This part carries two scoop blades of a noodle machine, hanging from a fork to cut and flipped up 180° by hand for loading. From the 3.95 mm hinge pin's axis, the fork's slot is 19.2 mm wide, reaches 6 mm above and below, is open in front and has a wall 5 mm behind that must stop the part in both positions; the blades are 21.2 mm wide, 40 mm apart between centres, with edges 49 mm below, and share an M4 bolt 4.6 mm in front and 29 mm below, and a 3 mm dowel 8.1 mm in front and 23 mm below. Springs pull on 3 mm pins 10 mm below the axis, each blade cuts with 20 N, and the part touches dough, is washed daily and runs ungreased; 500 a year.

Food contact and a dry-running hinge point to acetal, milled from plate as one profile.

The blades lie flat on its flanks, so its width is 40 − 21.2 = 18.8 mm. That leaves 0.2 mm each side in the fork.

The upper part is 10 mm thick, so its flat back meets the wall when hanging and its flat front does when flipped. Between the two, a rounded head of 4.7 mm radius clears the wall by 0.3 mm. The flat touches the wall from 3 to 6 mm below the pin, so in a cut the wall takes about 40 N × 49 / 4.7 = 420 N. Over 18.8 × 3 mm that is 7 MPa, which acetal bears.

Below the fork the foot leans forward to 12.6 mm, to put material round the bolt and dowel. Its corners are rounded for cleaning. One 3 mm cross hole holds both spring pins.

CAD program (FreeCAD, mm):

```python
"""Stem. Food-grade acetal, which runs dry on the stainless pin; a blade lies on each flank.

Drawn on its flank: z runs along the hinge pin's axis from mid-width, and as the part hangs, y is up and -x is the front."""

import FreeCAD as App
import Part
from FreeCAD import Vector

CLEAR = {3: 3.4, 4: 4.5, 5: 5.5, 6: 6.6, 8: 9, 10: 11}
BLADE_DROP = 49
BLADE_PITCH = 40  # with 60 of traverse each way and a groove 13 wide, the two blades shave 173: the whole tray
BLADE_SET = 30  # the scoop rises behind its edge, so that it peels the noodle off and throws it up and forward
BLADE_T = 0.6
BLADE_W = 12
SCOOP_R = 10
BLADE_BOLT = 9
BLADE_DOWEL = 16
BLADE_OUT = SCOOP_R + BLADE_T
DOWEL_D = 3
STEM_W = BLADE_PITCH - 2 * BLADE_OUT
STEM_T = 10
STEM_FOOT = [(-STEM_T / 2, -11), (-13, -22), (-9, -34), (1, -34), (STEM_T / 2, -14)]
HINGE_D = 4
ANCHOR_D = 3
SPRING_ARM = 10
SCOOP = App.Placement(Vector(0, 0, -BLADE_DROP), App.Rotation(Vector(0, 1, 0), -BLADE_SET)) * App.Placement(
    Vector(BLADE_W / 2, 0, BLADE_OUT), App.Rotation()
)  # the middle of a scoop, from the hinge; its z runs up the legs
STEM_BOLT, STEM_DOWEL = ((p.x, p.z) for p in [SCOOP.multVec(Vector(0, 0, up)) for up in (BLADE_BOLT, BLADE_DOWEL)])


def stem_outline():
    head = STEM_T / 2 - 0.3
    arc = Part.Arc(Vector(head, 0, 0), Vector(0, head, 0), Vector(-head, 0, 0)).toShape()
    points = [(-head, 0), (-STEM_T / 2, -3), *STEM_FOOT, (STEM_T / 2, -3), (head, 0)]
    sides = Part.makePolygon([Vector(x, y, 0) for x, y in points])
    return Part.Face(Part.Wire([arc] + sides.Edges))


def corner_edges(shape, corners):
    """The edges along z through the given corners of the outline."""
    return [e for e in shape.Edges if any(e.CenterOfMass.distanceToPoint(Vector(x, y, 0)) < 0.01 for x, y in corners)]


outline = stem_outline()
outline.translate(Vector(0, 0, -STEM_W / 2))
stem = outline.extrude(Vector(0, 0, STEM_W))
stem = stem.makeFillet(6, corner_edges(stem, STEM_FOOT[:1]))
stem = stem.makeFillet(4, corner_edges(stem, STEM_FOOT[1:]))

for (x, y), d in (
    ((0, 0), HINGE_D),
    ((0, -SPRING_ARM), ANCHOR_D),
    (STEM_DOWEL, DOWEL_D),
    (STEM_BOLT, CLEAR[4]),
):
    stem = stem.cut(Part.makeCylinder(d / 2, STEM_W + 2, Vector(x, y, -STEM_W / 2 - 1)))

result = stem
Part.show(result)
```
